- Job: ties the left and right posts of a steel stand under a vacuum load lock. Two lie in front and two behind, at foot and top.
- Posts: 30 mm square, inner faces 580 mm apart. The rail lies flush with their front and back faces.
- Heights over the floor: the posts run from 12 to 923. A 20 mm plate that carries the lock lies on the upper rails at 923. The opening for the end panel must stay free from 42 to 893; the panel is held by the posts.
- Foot plates, 70 mm square, meet the inner face of the lower rails beside each post, at 22 to 28. A foot pushes up with as much as 830 N, 35 mm from the post.
- Load on an upper rail: half of the lock's estimated 95 kg, 470 N, taken at mid-span.
- Indoors, in a laboratory.
- 160 a year.

The posts and the panel opening leave a bar 580 mm long and 30 mm square, so what remains to choose is the section's inside. I take S235 hollow section with a 3 mm wall, sawn square and welded between the posts. It is powder coated with the whole frame.

With 470 N in the middle the bending moment is 470 x 580/4 = 68 N m. The section modulus is about 2550 mm³, which gives 27 MPa, and the rail sags some 0.2 mm. The foot plate's push on a lower rail is milder: 830 N x 35 mm = 29 N m, or 11 MPa.

The rail has no holes. The panels are held by the posts, and the foot plates are welded to its plain inner face. One sawn length therefore serves all four places, either way up.

The part in CadQuery (millimetres):

```python
"""Stand cross rail."""

import cadquery as cq

STAND_W = 640
STAND_TUBE = 30
STAND_WALL = 3
STAND_OPEN_X = STAND_W / 2 - STAND_TUBE

bore = STAND_TUBE - 2 * STAND_WALL

rail = (
    cq.Workplane("YZ")
    .box(STAND_TUBE, STAND_TUBE, 2 * STAND_OPEN_X)
    .edges("|X")
    .fillet(STAND_WALL)
    .cut(cq.Workplane("YZ").box(bore, bore, 2 * STAND_OPEN_X))
)

result = rail
```
